The floor brush of a robot vacuum turns at 1,200 rpm, and its free end needs a bearing mount that the owner lifts out with the brush and drops back without tools. Along the brush's axis, from its end face: a 4 × 9 × 4 mm ball bearing sits from 0.4 to 4.4 mm on a 4 mm steel axle that ends at 5.2 mm. The robot offers a pocket centred on the axis, 14.1 mm wide and 14.04 mm high once closed, which runs from 3.9 mm to an end wall at 7.4 mm. A jammed brush can load this end with 14 N across the axis. Hair and grit come from the brush's side, and the mount must not turn in its pocket.

A square block answers both demands: it can't turn in the pocket, and it drops in any of four ways round. I make it 14 × 14 × 7 mm, with 3 mm corner radii that help it find its seat. Draft narrows it to 13.93 mm where the pocket begins and 13.87 mm at the back, which leaves 0.17 to 0.23 mm of play in width and 0.11 to 0.17 mm in height. The pressed-in bearing swells the block by up to 0.07 mm, so at least 0.04 mm remains.

- The bearing is pressed into a bore of 8.91 mm, 0.09 mm under its size, so the block stays on the brush when that is taken out. That stretches the plastic by 1%, about 27 MPa at first in acetal, which bears it and keeps a grip as it relaxes.
- The seat is 4.1 mm deep. Behind it a 7.2 mm relief leaves a shoulder that touches only the outer ring, and clears the axle's end by 0.7 mm.
- The back is closed, 1.4 mm thick, so dirt can't enter from behind. The front is open, and that is where hair and grit come from: the block leaves the bearing's face bare to them, and an unsealed bearing would let them in among its balls. So I choose one with a rubber seal on each side (684-2RS, also 4 × 9 × 4 mm). Its seals add a little drag, and 1,200 rpm is slow for them.
- At 14 N the seat sees 14/(9 × 4) = 0.4 MPa.

It is injection moulded; one core forms the whole seat.

The part in FreeCAD (millimetres):

```python
"""Bearing block. z = 0 is its open face, 0.3 mm beyond the brush's end face; z runs away from the brush."""

import math

import FreeCAD as App
import Part
from FreeCAD import Vector

LEAST_DRAFT = 0.55
BLOCK_L = 7
BLOCK_W = 14
BEARINGS = {"686": (6, 8.2, 13, 5), "684": (4, 5.6, 9, 4), "6800": (10, 12.9, 19, 5)}  # bore, inner ring, outside, width


def slab(width, height, radius, angle):
    """A drafted square block with round corners, centred on the z axis; it narrows on the way up."""
    half = width / 2
    middle = half - radius
    inset = height * math.tan(math.radians(angle))
    points = [(-half, 0), (half, 0), (half - inset, height), (-half + inset, height)]
    profile = [Vector(x, -middle, z) for x, z in points]
    bar = Part.Face(Part.makePolygon(profile + profile[:1])).extrude(Vector(0, 2 * middle, 0))
    corner = Part.makeCone(radius, radius - inset, height, Vector(middle, middle, 0), Vector(0, 0, 1), 90)
    parts = [bar.rotated(Vector(0, 0, 0), Vector(0, 0, 1), 90)]
    parts += [corner.rotated(Vector(0, 0, 0), Vector(0, 0, 1), turn) for turn in (0, 90, 180, 270)]
    return bar.multiFuse(parts).removeSplitter()


def turned(points):
    """A profile of (r, z) revolved about the z axis."""
    profile = [Vector(r, 0, z) for r, z in points]
    face = Part.Face(Part.makePolygon(profile + profile[:1]))
    return face.revolve(Vector(0, 0, 0), Vector(0, 0, 1), 360)


bore = BEARINGS["684"][2] / 2 - 0.045
block = slab(BLOCK_W, BLOCK_L, 3, LEAST_DRAFT)
block = block.cut(turned([(0, 0), (bore + 0.3, 0), (bore, 0.3), (bore, 4.1), (3.6, 4.1), (3.6, BLOCK_L - 1.4), (0, BLOCK_L - 1.4)]))  # seat of a 684-2RS bearing; it needs its seals, since this side is open to hair and grit

result = block
Part.show(result)
```
